The lower eye of a door's gas strut turns on this pin, which is welded to a steel plate beside the door opening.

- The plate is 3 mm thick and has a 6.2 mm hole for the pin.
- The middle of the strut's eye lies 18.96 mm off the plate's face. The eye is 8 mm thick, with an 8 mm bore.
- The strut pushes or pulls with up to 150 N across the pin.
- The door opens and shuts many times a day; the strut must come off without tools that reach behind the plate.
- The plate is powder-coated after the pin is in place, and the eye must still fit.

240 a year.

Everything here is round, so I turn it from S235 bar, which welds without trouble.

A 6 mm spigot, 3 mm long, centres the pin in the plate. Then comes a 12 mm collar, whose length sets the strut's distance: it ends 4.1 mm before the eye's middle, leaving 0.1 mm beside the eye. The bearing part is 7.9 mm, a tenth under the bore. It is masked from the powder together with the groove and the tip, since the eye must pass over the tip and the clip must enter the groove.

A groove beyond the eye takes a 6 mm E-clip, which pushes on from the side, so the strut comes off from the front. The tip is chamfered to find the bore.

The root carries 150 × 19 = 2,850 N mm. If the 6 mm spigot had to take that alone, it would see 134 MPa, still below the steel's 235. The weld around the larger collar relieves it.

The model, in FreeCAD:

```python
"""Pillar pin. Zero is in the middle of the strut's eye, and z points away from the plate."""

import FreeCAD as App
import Part
from FreeCAD import Vector

Z, ORIGIN = Vector(0, 0, 1), Vector()
HEAVY = 3.04
HALF_WIDTH = 515
PILLAR = 150
OPENING = HALF_WIDTH - PILLAR
STRUT_X = 343


def turned(profile):
    """Revolves a closed profile of (diameter, height) about z."""
    points = [Vector(d / 2, 0, h) for d, h in profile]
    face = Part.Face(Part.makePolygon(points + points[:1]))
    return face.revolve(ORIGIN, Z, 360)


collar = OPENING - HEAVY - STRUT_X
spigot = 3

pin = turned([(0, -collar - spigot), (6, -collar - spigot), (6, -collar), (12, -collar), (12, -4.1), (7.9, -4.1), (7.9, 4.1), (6, 4.1),
              (6, 4.85), (7.9, 4.85), (7.9, 6.5), (6.9, 7), (0, 7)])

result = pin
Part.show(result)
```
